- Job: hold a plug-in network card in a full-height PCI Express chassis opening, and ground its two ports.
- Datum: the card's fingers' edge (y 0), its end (x 0) and its underside (z 0).
- Chassis: cover 120 x 18.42 mm, centred at z 7.92, outer face at x -1.88, sheet 0.78 to 0.94 mm. Its shelf is at y 104.86; a 6-32 screw stands 5.08 mm outside the face and 9.2 mm to the solder side of the centre line. The foot enters a socket for a 10.2 mm tongue.
- Card: 1.57 mm thick, with 3.2 mm holes for M3 screws at x 6.2, y 9 and 63, driven from above. Nothing may hang more than 2.67 mm below it.
- Jacks: two, 17.8 wide and 13.4 high, on the card's top at y 27.6 and 49.6. Their spring fingers stand 0.48 mm proud and want 0.28 mm of squeeze.
- Dry server air, 0 to 55 °C.
- 200,000 a year.

The chassis fixes the outline, so the free choices are how to hold the card and where to bend. I make it in one piece from 0.9 mm DC01 strip, a stock size within the range, in a progressive die, and nickel plate it for a lasting ground contact.

Two ears fold under the card. Bare sheet would give an M3 screw less than two turns, so each ear has a drawn collar: 1.9 mm of thread in all, inside the 2.67 mm allowed.

The windows clear each jack by 0.2 mm all round, which leaves the fingers their 0.28 mm of squeeze. The opposite long edge folds into a 4 mm lip that stiffens the plate. I set it 0.3 mm past the nominal edge, so that 0.9 mm of flat metal remains between window and bend. That departs from the 18.42 mm outline and needs a fit check. Small reliefs end the lip and ear bends.

CAD program (CadQuery, mm):

```python
"""Bracket."""

import math
import cadquery as cq

BOARD_T = 1.57
SCREW_X, SCREW_Y = 6.2, (9, 63)
BRACKET_T, BRACKET_W = 0.9, 18.42  # stock strip within the chassis's 0.78 to 0.94, stiff enough to be tumbled
BRACKET_X, BRACKET_Z = -1.88, BOARD_T + 6.35  # outer face, centre line
FULL_HEIGHT = (104.86, 120.02, 1, 85.5)  # head, length, side, lip_end; side: +1 if the chassis screw lies on the solder side
TIP_W, TIP_L, TIP_BENT, TIP_ANGLE = 10.2, 7.3, 4.2, 5
PILOT_D, PILOT_FROM_TIP = 4.75, 13
HEAD_W, HEAD_DEPTH, HEAD_JOG, HEAD_NECK = 19.05, 11.43, 2.54, 2.8
SLOT_W, SLOT_FROM_FACE, SLOT_DEPTH = 4.4, 5.08, 5.4
NOTCH_ROOT, NOTCH_MOUTH, NOTCH_DEPTH = 3, 4.6, 2.6
LIP_START, LIP_DEPTH, LIP_R = 8.5, 4, BRACKET_T / 2
LIP_OUT = BRACKET_W / 2 + 0.3  # a little past the edge, to keep its bend off the windows
RELIEF_W, RELIEF_DEPTH = 1.2, 0.5
EAR_W, EAR_END = 6.4, 4
COLLAR_D = 3.9
COLLAR_H = 1
SCREW_D = 3
DIMPLE_Y, DIMPLE_Z, DIMPLE_D, DIMPLE_H = 15.7, 3.2, 2, 0.4
WINDOW_GAP = 0.2
JACK_Y = (27.6, 49.6)
JACK_W = 17.8
JACK_H = 13.4


def rounded(corners):
    face = cq.Face.makeFromWires(cq.Wire.makePolygon([cq.Vector(c[0], c[1], 0) for c in corners], close=True))
    for x, y, radius in (c for c in corners if len(c) == 3):
        corner = min(face.Vertices(), key=lambda v: math.hypot(v.X - x, v.Y - y))
        face = face.fillet2D(radius, [corner])
    return face.outerWire()


def symmetric(half):
    return half + [(-c[0], *c[1:]) for c in reversed(half)]


def oblong(x0, x1, y0, y1, *radius):
    return [(x0, y0, *radius), (x1, y0, *radius), (x1, y1, *radius), (x0, y1, *radius)]


def tab(width, length, *radius):
    return symmetric([(width / 2, 0), (width / 2, length, *radius)])


def sheet_metal(thickness, outline, cutouts=(), folds=()):
    """Each fold: at, heading, width, angle, radius, outline of the folded wall."""
    wires = [rounded(corners) for corners in (outline, *cutouts)]
    sheet = cq.Workplane("XY").newObject(wires).toPending().extrude(thickness)
    for at, heading, width, angle, radius, wall in folds:
        # bent about the x axis, heading along y, then turned into place
        centre = thickness + radius if angle > 0 else -radius
        way = 1 if angle > 0 else -1
        bend = (
            cq.Workplane("XZ")
            .rect(width, thickness, centered=(True, False))
            .revolve(abs(angle), (0, centre), (way, centre))
        )
        flap = sheet_metal(thickness, wall).rotate((0, 0, centre), (way, 0, centre), abs(angle))
        sheet = sheet.union(
            bend.union(flap)
            .rotate((0, 0, 0), (0, 0, 1), heading - 90)
            .translate((*at, 0))
        )
    return sheet


def bracket_plate(height):
    """x across the bracket toward the solder side, y as on the card, z inward from the outer face."""
    top, length, side, lip_end = height
    half, knee, tip = BRACKET_W / 2, LIP_R + BRACKET_T, top - length
    neck, flare = top - BRACKET_T, HEAD_W + HEAD_JOG - BRACKET_W
    ear_x, lip_x = BRACKET_Z + BRACKET_T - knee, LIP_OUT - knee
    ears = (SCREW_Y[0] - EAR_W / 2, SCREW_Y[1] + EAR_W / 2)
    tongue = [(TIP_W / 2, tip + TIP_BENT), (TIP_W / 2, tip + TIP_L, 1), (half, tip + TIP_L + half - TIP_W / 2, 1)]
    flared = [(half, neck - 2 - flare, 1), (half + flare, neck - 2, 1), (half + flare, neck)]
    jogged = [(half, neck - HEAD_NECK - 1 - HEAD_JOG, 1), (half - HEAD_JOG, neck - HEAD_NECK - 1, 1), (half - HEAD_JOG, neck)]

    def relief(x, y, way):
        return [(x, y), (x - RELIEF_DEPTH, y, 0.45), (x - RELIEF_DEPTH, y + way * RELIEF_W, 0.45), (half, y + way * RELIEF_W, 0.45)]

    if side > 0:
        solder_top, component_top = relief(ear_x, ears[1], 1) + flared, jogged
    else:
        solder_top, component_top = [(ear_x, ears[1]), (half - HEAD_JOG, ears[1]), (half - HEAD_JOG, neck)], flared
    solder = tongue + relief(ear_x, ears[0], -1)[::-1] + solder_top
    component = tongue + relief(lip_x, LIP_START, -1)[::-1] + relief(lip_x, lip_end, 1) + component_top

    depth, slot, w = HEAD_DEPTH - BRACKET_T, SLOT_FROM_FACE - BRACKET_T, HEAD_W / 2
    head = [(-w, 0), (w, 0), (w, slot - SLOT_W / 2, 0.8), (w - SLOT_DEPTH, slot - SLOT_W / 2, 2.1), (w - SLOT_DEPTH, slot + SLOT_W / 2, 2.1),
            (w, slot + SLOT_W / 2, 0.8), (w, depth, 2.5), *symmetric([(NOTCH_MOUTH / 2, depth, 0.8), (NOTCH_ROOT / 2, depth - NOTCH_DEPTH, 0.8)]), (-w, depth, 1.9)]
    middle, reach, lip = sum(SCREW_Y) / 2, SCREW_X + EAR_END - BRACKET_X - knee, LIP_DEPTH - knee
    flange = [(ears[0], 0), (ears[0], reach, 2), (ears[0] + EAR_W, reach, 2), (ears[0] + EAR_W, lip, 1),
              (ears[1] - EAR_W, lip, 1), (ears[1] - EAR_W, reach, 2), (ears[1], reach, 2), (ears[1], 0)]
    lip_l = lip_end - LIP_START
    window_x = (BRACKET_Z - BOARD_T - JACK_H - WINDOW_GAP, BRACKET_Z - BOARD_T + WINDOW_GAP)
    return sheet_metal(
        BRACKET_T,
        solder + [(-c[0], *c[1:]) for c in reversed(component)],
        [oblong(*window_x, y - JACK_W / 2 - WINDOW_GAP, y + JACK_W / 2 + WINDOW_GAP, 0.45) for y in JACK_Y],
        [((0, tip + TIP_BENT), 270, TIP_W, TIP_ANGLE, BRACKET_T, tab(TIP_W, TIP_BENT - 0.1, 1.3)),
         ((-lip_x, LIP_START + lip_l / 2), 180, lip_l, 90, LIP_R, tab(lip_l, lip, 1.3)),
         ((ear_x, middle), 0, ears[1] - ears[0], 90, LIP_R, [(middle - c[0], *c[1:]) for c in flange]),
         ((side * (half + flare - w), neck), 90, HEAD_W, -90, BRACKET_T, [(side * c[0], *c[1:]) for c in head])],
    )


height = FULL_HEIGHT

pilot = (
    cq.Workplane("XY", origin=(0, height[0] - height[1] + PILOT_FROM_TIP, 0))
    .circle(PILOT_D / 2)
    .extrude(BRACKET_T)
)
bracket = bracket_plate(height).cut(pilot)

# half-sheared dimple
dimple_at = (BRACKET_Z - DIMPLE_Z, DIMPLE_Y, 0)
dimple = cq.Workplane("XY", origin=dimple_at).circle(DIMPLE_D / 2).extrude(BRACKET_T + DIMPLE_H)
dent = cq.Workplane("XY", origin=dimple_at).circle(DIMPLE_D / 2).extrude(DIMPLE_H)
bracket = bracket.union(dimple).cut(dent)


def at_screws(diameter):
    return (
        cq.Workplane("YZ", origin=(BRACKET_Z, 0, 0))
        .pushPoints([(y, SCREW_X - BRACKET_X) for y in SCREW_Y])
        .circle(diameter / 2)
        .extrude(BRACKET_T + COLLAR_H)
    )


# drawn collars, tapped M3
bracket = bracket.union(at_screws(COLLAR_D)).cut(at_screws(SCREW_D))

result = bracket
```
